- Gives a robot's track its bite on stair edges, kerbs and mud.
- Datum: the belt's outer face; heights outward from it, distances along the belt from the cleat's middle.
- Belt: plied rubber, 127 wide, 6 thick. Its outer face bends to a 160 mm radius round the wheels.
- Cleats repeat every 62.5 mm.
- Rivet washers, 15 mm in diameter, lie in rows 31 mm before and behind each cleat, save at the belt's joint.
- Across the joint the cleats stand 96.5 mm apart. One cleat of each track has the joint's steel lacing on one side in place of rivets: it stands 0.8 mm proud of the belt and ends 14.6 mm from that cleat's middle.
- The vehicle leaves 70 mm free outside the belt.
- Worst load: the peak pull of one track, 1.0 kN, on the tip of a single cleat.
- Must not crack in frost.
- 1,900 a year.

At 1,900 a year this is about 240 m of one section, so I have it extruded by the metre and sawn to 127 mm. A mould would gain nothing, as the cleat is the same all along its length. Natural rubber stays supple in frost and bonds to the belt's rubber.

The cleat is 20 mm high and tapers to a 10 mm tip, so mud falls out. The foot is 28 mm wide, which spreads the peel: 1,000 × 20 / (127 × 28² / 6) = 1.2 MPa at the foot's edge. The foot's edges are only 2 mm thick, so they bend with the belt round the wheels rather than lift off it.

A 4 mm radius joins body and foot, where a crack would start. Between foot and rivet washers there are about 10 mm for cleaning and gluing. The cleat beside the joint has only 14.6 − 14 = 0.6 mm to the lacing, so it must be glued on before the lacing is clipped to the belt.

The part in FreeCAD (millimetres):

```python
"""Track cleat."""

import FreeCAD as App
import Part
from FreeCAD import Vector

BELT_W = 127
CLEAT_H = 20
CLEAT_FOOT = 28
CLEAT_TIP = 10


def mirrored(half):
    """The whole outline from its right half."""
    return half + [(-y, z) for y, z in reversed(half)]


def long_edges(shape, z):
    """The edges along the full belt width at height z."""
    return [e for e in shape.Edges
            if abs(e.Length - BELT_W) < 1e-6 and abs(e.CenterOfMass.z - z) < 1e-6]


CLEAT_SECTION = mirrored([(CLEAT_FOOT / 2, 0), (CLEAT_FOOT / 2, 2), (CLEAT_TIP / 2 + 3, 5), (CLEAT_TIP / 2, CLEAT_H)])

points = [Vector(-BELT_W / 2, y, z) for y, z in CLEAT_SECTION]
cleat = Part.Face(Part.makePolygon(points + points[:1])).extrude(Vector(BELT_W, 0, 0))
cleat = cleat.makeFillet(4, long_edges(cleat, 5))
cleat = cleat.makeFillet(3, long_edges(cleat, CLEAT_H))

result = cleat
Part.show(result)
```
